- Two of these, with an idler between them, carry rotation from one short shaft to a parallel one on the side of a robot's wrist.
- Datum X = 0: the shoulder on the gear's own shaft, 21 mm across.
- Shaft: 17.01 mm journal to X = 9.8, M5 thread in its end. A washer and screw clamp the gear.
- Square-ended key 5 mm wide, 10 mm long, 2 mm proud.
- Idler: module 1.5, 28 teeth, 20°, X = 0 to 10, axis 42 mm away.
- Case floor at X = −1, cover at X = 15. Screw heads near the floor leave a 49 mm circle free.
- Peak 11.3 N m, reversing, 2,000 rpm, greased.
- Little backlash wanted: under 0.1 mm a mesh.
- 800 a year.

A 42 mm centre distance and 28 teeth on the idler leave 28 teeth here too. The tip is 45 mm, inside the free 49 mm circle.

The width is 10 mm, as wide as the idler and 0.2 mm longer than the journal, so the washer clamps the gear and not the shaft's end. Tooth load is 11.3 / 0.021 = 540 N, which bends the tooth with about 540 / (10 x 1.5 x 0.35) = 103 MPa. Case-hardened 16MnCr5 carries that easily.

With so short a hub the key matters more. Its square ends use the full length: 11.3 / 0.0085 = 1,330 N on 2 x 10 mm is 66 MPa. The keyway is broached right through, and 8 mm of steel remains between it and the tooth roots.

The gear is a plain disc without a hub, so blanks are quick to turn. The 17 mm bore and the flanks are ground after hardening. Thinning the teeth by 0.0375 mm gives half of a 0.075 mm backlash.

The model, in CadQuery:

```python
"""Side gear. Its axis is z, which is the brief's X: z = 0 lies on the shaft's shoulder."""

import math
import cadquery as cq

KEYS = {17: (5, 5, 3)}  # DIN 6885 by shaft: width, height, depth in the shaft
WRIST_MODULE = 1.5
SIDE_TEETH = 28
GROUND_BACKLASH = 0.025  # by which the teeth are thinned, in modules: their flanks are ground after hardening
GEAR_JOURNAL = 17


def tip(module, teeth):
    return module * (teeth + 2)


SIDE_WIDTH = 10  # of the side gears and their square-ended keys
EDGE = 0.3


def keyway_reach(shaft):
    _, height, sunk = KEYS[shaft]
    return shaft / 2 - sunk + height + 0.3


def keyway(shaft, length):
    """In a hub, toward +x."""
    return cq.Workplane("XY").box(keyway_reach(shaft), KEYS[shaft][0], length, centered=(False, True, False))


def half_tooth(module, teeth, r, backlash):
    """Half the angle, in degrees, that a 20 degree involute tooth takes at radius r."""
    def involute(a):
        return math.tan(a) - a
    pitch, pressure = module * teeth / 2, math.radians(20)
    return math.degrees((math.pi * module / 2 - backlash) / (2 * pitch) + involute(pressure) - involute(math.acos(min(pitch * math.cos(pressure) / r, 1))))


def polar(r, angle):
    return r * math.cos(math.radians(angle)), r * math.sin(math.radians(angle))


def tooth_gaps(module, teeth, length, backlash):
    """The tooth gaps; a tooth stands on +x."""
    pitch = module * teeth / 2
    radii = (pitch - 1.25 * module, pitch, pitch + 1.05 * module)
    lower = [polar(r, half_tooth(module, teeth, r, backlash)) for r in radii]
    upper = [polar(r, 360 / teeth - half_tooth(module, teeth, r, backlash)) for r in radii]
    gap = (
        cq.Workplane("XY")
        .moveTo(*lower[0])
        .threePointArc(lower[1], lower[2])
        .threePointArc(polar(radii[2], 180 / teeth), upper[2])
        .threePointArc(upper[1], upper[0])
        .close()
        .extrude(length)
        .val()
    )
    return cq.Workplane("XY").polarArray(0, 0, 360, teeth).eachpoint(lambda loc: gap.moved(loc))


gear = (
    cq.Workplane("XY")
    .circle(tip(WRIST_MODULE, SIDE_TEETH) / 2)
    .circle(GEAR_JOURNAL / 2)
    .extrude(SIDE_WIDTH)
    .edges("%CIRCLE")
    .chamfer(EDGE)
    .cut(keyway(GEAR_JOURNAL, SIDE_WIDTH))
    .cut(tooth_gaps(WRIST_MODULE, SIDE_TEETH, SIDE_WIDTH, GROUND_BACKLASH * WRIST_MODULE))
)

result = gear
```
